Each of the two toothed belts in a wafer robot's arm is tensioned by a ball bearing, 8 x 24 x 8 mm, that presses on its back, and bought belts may measure 262.5 to 265 mm instead of 264. The part that carries this bearing must move it about 1 mm to either side of a fixed M3 thread in the link's floor, and lock it there against roughly 40 N from the belt. The bearing stands on a spacer with an 8.1 mm bore, at least 1.5 mm high. Setting is done from above with the link shut, through a 14.5 mm window centred on the thread; in one of the links the blade passes 5 mm above the bearing. Two in each robot make 120 a year.

A slide would need room and a second screw. An eccentric does it with one: the 8 mm journal stands 1 mm off the M3 screw's axis, so turning it shifts the bearing 1 mm each way. The same screw then clamps eccentric, inner ring and spacer to the floor.

The head is centred on the screw, not on the journal. It therefore turns on the spot, and 14 mm fits the 14.5 mm window at any setting. Two 2 mm holes take a pin spanner, which holds the setting while the screw is tightened. The head ends 4.5 mm above the bearing, under the blade. Its counterbore is 2 mm deep and takes an M3 button head, 1.65 mm high; a cap head, 3 mm high, would stand 1 mm proud and hit the blade.

An 11.5 mm step, 0.5 mm high, presses on the inner ring and keeps the head off the shield. The journal runs 1.2 mm on into the spacer and centres it. Beside the screw hole its wall is 1.3 mm at the thinnest, so I use stainless 303, turned on the journal's axis, with the offset head milled afterwards.

The model, in build123d:

```python
"""Idler eccentric. With the link shut, a pin spanner turns and holds it from above while its screw clamps it, the inner ring and the spacer to the floor.

The origin is on the journal's axis, level with the bearing's underside, and z points up; the screw's axis stands at x = -1.
"""

import math
from build123d import *

CLEARANCE = {2.5: 2.9, 3: 3.4, 4: 4.5, 5: 5.5, 6: 6.6}
COUNTERBORE = {2.5: 5, 3: 6, 4: 8, 5: 9.5, 6: 11}
IDLER_BEARING = (8, 24, 8)
LEAD_IN = 0.3
IDLER_THROW = 1
IDLER_NECK_D = 11.5
IDLER_PILOT_L = 1.2
IDLER_HEAD_D = 14
IDLER_HEAD_H = 4.5
IDLER_SINK = 2
IDLER_TOP, IDLER_PIVOT = IDLER_BEARING[2] + IDLER_HEAD_H, [(-IDLER_THROW, 0)]
SPANNER_HOLES, SPANNER_HOLE = [(-IDLER_THROW, y) for y in (-5, 5)], (2, 2.5)
RING_STEP = 0.5  # keeps what clamps an inner ring off the bearing's shield
UP, DOWN = (Align.CENTER, Align.CENTER, Align.MIN), (Align.CENTER, Align.CENTER, Align.MAX)
CUT = Mode.SUBTRACT
CENTRE = [(0, 0)]


def on_z(z, spots=CENTRE, way=1):
    return [Location(Plane((x, y, z), x_dir=(1, 0, 0), z_dir=(0, 0, way))) for x, y in spots]


def bosses(places, d, height):
    with Locations(*places):
        Cylinder(d / 2, height, align=UP)


def holes(places, d, depth):
    with Locations(*places):
        Cylinder(d / 2, depth, align=DOWN, mode=CUT)


def drilled(places, d, depth):
    """Blind holes that end in the point of a 118 degree drill."""
    holes(places, d, depth)
    with Locations(*(p * Pos(0, 0, -depth) for p in places)):
        Cone(0, d / 2, d / 2 / math.tan(math.radians(59)), align=DOWN, mode=CUT)


def counterbored(places, m, sink, depth):
    holes(places, CLEARANCE[m], depth)
    holes(places, COUNTERBORE[m], sink)


def turned(start, steps, lead=0.3):
    """A round body along z from start, through steps (diameter, up to z), with a lead-in at both ends."""
    points, z = [], start
    for d, end in steps:
        points += [(d / 2, z), (d / 2, end)]
        z = end
    first, last = points[0][0], points[-1][0]
    if lead:
        points = [(first - lead, start), (first, start + lead), *points[1:-1], (last, z - lead), (last - lead, z)]
    with BuildSketch(Plane.XZ) as section:
        Polygon((0, start), *points, (0, z), align=None)
    revolve(section.sketch, Axis.Z)


bore, _, wide = IDLER_BEARING
with BuildPart() as part:
    turned(-IDLER_PILOT_L, [(bore, wide), (IDLER_NECK_D, wide + RING_STEP)], 0)
    chamfer(part.edges().sort_by(Axis.Z)[0], LEAD_IN)
    bosses(on_z(wide + RING_STEP, IDLER_PIVOT), IDLER_HEAD_D, IDLER_HEAD_H - RING_STEP)
    counterbored(on_z(IDLER_TOP, IDLER_PIVOT), 3, IDLER_SINK, IDLER_TOP + IDLER_PILOT_L)
    drilled(on_z(IDLER_TOP, SPANNER_HOLES), *SPANNER_HOLE)

result = part.part
```
